Requirements for the seal between a flat cover and the hollow base of a robot arm:
- The hollow's outline is a circle of 48 mm radius joined with four circles of 30 mm radius, centred 36 mm from the axis at 0°, 90°, 180° and 270°.
- A flat ledge 3.5 mm wide runs round the hollow, bounded by an upright wall with 3 mm corner radii.
- With the cover screwed home, 1.4 mm remains between ledge and cover.
- The seal is bonded to the cover before fitting. The cover can shift by 0.3 mm sideways.
- It must keep out dust and splashed water (IP54) and survive some reopening.
- Yearly need: 5,000.

With a fixed gap of 1.4 mm and light screws, a soft seal suits better than solid rubber. I take 2 mm closed-cell foam, which the cover squeezes by 30 %.

It is die cut as one closed loop, so there is no butt joint to leak. The outer edge stays 0.3 mm off the wall, which lets it enter with the cover's play.

The strip is 4.2 mm wide and reaches 1 mm past the ledge into the hollow. If the cover sits 0.3 mm to one side, the ledge's inner edge is still covered everywhere.

The part in CadQuery (millimetres):

```python
"""Base gasket."""

import math
import cadquery as cq

BASE_ROOM_R = 48
BASE_LOBE_R = 30
BASE_LOBE_AT = 36
COVER_PLAY = 0.3
BASE_GASKET_W = 3.5
BASE_GASKET_T = 2


def polar(r, angle):
    return r * math.cos(math.radians(angle)), r * math.sin(math.radians(angle))


def lobed(middle_r, lobe_r, corner):
    """The outline of the base's hollow, or one that runs round it."""
    # Centre of the corner arc, which touches the middle circle and the lobe
    corner_at = middle_r + corner
    corner_angle = math.degrees(
        math.acos(
            (corner_at**2 + BASE_LOBE_AT**2 - (lobe_r + corner) ** 2)
            / (2 * BASE_LOBE_AT * corner_at)
        )
    )
    x, y = polar(corner_at, corner_angle)

    # Where the corner arc meets the lobe
    share = lobe_r / (lobe_r + corner)
    x, y = BASE_LOBE_AT + (x - BASE_LOBE_AT) * share, y * share
    end_r, end_angle = math.hypot(x, y), math.degrees(math.atan2(y, x))

    outline = cq.Workplane("XY").moveTo(*polar(end_r, -end_angle))
    for angle in (0, 90, 180, 270):
        outline = (
            outline
            .threePointArc(polar(BASE_LOBE_AT + lobe_r, angle), polar(end_r, angle + end_angle))
            .tangentArcPoint(polar(middle_r, angle + corner_angle), relative=False)
            .threePointArc(polar(middle_r, angle + 45), polar(middle_r, angle + 90 - corner_angle))
            .tangentArcPoint(polar(end_r, angle + 90 - end_angle), relative=False)
        )
    return outline.close()


def base_gasket_sketch(inset=0):
    return lobed(BASE_ROOM_R + BASE_GASKET_W - inset, BASE_LOBE_R + BASE_GASKET_W - inset, 3 + inset)


gasket = (
    base_gasket_sketch(COVER_PLAY)
    .extrude(BASE_GASKET_T)
    .cut(base_gasket_sketch(BASE_GASKET_W + 1).extrude(BASE_GASKET_T))
)

result = gasket
```
